- Closes the cable room in the foot of a floor-standing robot from below. A greased harness coil lies on it and slides as the robot turns.
- Datum: floor level, on the upright axis that the robot turns about.
- Seat: a flat ledge facing down, 6 mm above the floor, round a 226 mm opening; the recess is 262 mm across.
- Fastening points in the ledge: four M5 threads on a 244 mm circle, at 45° to the foot's sides.
- Nothing may touch the floor, or the foot won't stand flat. The M5 pan heads at hand are 3.7 mm high.
- Load: the harness only. Grease inside, shop dust outside.
- 400 a year.

Height decides this lid. The ledge lies 6 mm above the floor and the screw heads take 3.7 mm, so the sheet may be at most 2.3 mm thick. I use 2 mm, which leaves the heads 0.3 mm clear. A 3 mm sheet would put them 0.7 mm below the foot.

Mild steel of that gauge easily carries a cable coil across 226 mm. A plain laser-cut disc needs no bend or tool. At 260 mm it drops into the recess with 1 mm all round, and rests on 17 mm of ledge. The four 5.5 mm holes sit 8 mm from its edge.

Zinc plating protects it from damp floors, and leaves a smooth face for the coil to slide on.

The model, in CadQuery:

```python
"""Floor plate, drawn upside down: z = 0 is the face against the ledge, 6 mm above the floor, and z points down."""

import cadquery as cq

CLEAR = {2.5: 2.9, 3: 3.4, 4: 4.5, 5: 5.5, 6: 6.6, 8: 9, 10: 11, 12: 13.5, 14: 15.5, 16: 18}
FLOOR_PLATE = 260
FLOOR_CIRCLE = 244
LID_THICK = 2

result = (
    cq.Workplane("XY")
    .circle(FLOOR_PLATE / 2)
    .polarArray(FLOOR_CIRCLE / 2, 45, 360, 4)
    .circle(CLEAR[5] / 2)
    .extrude(LID_THICK)
)
```
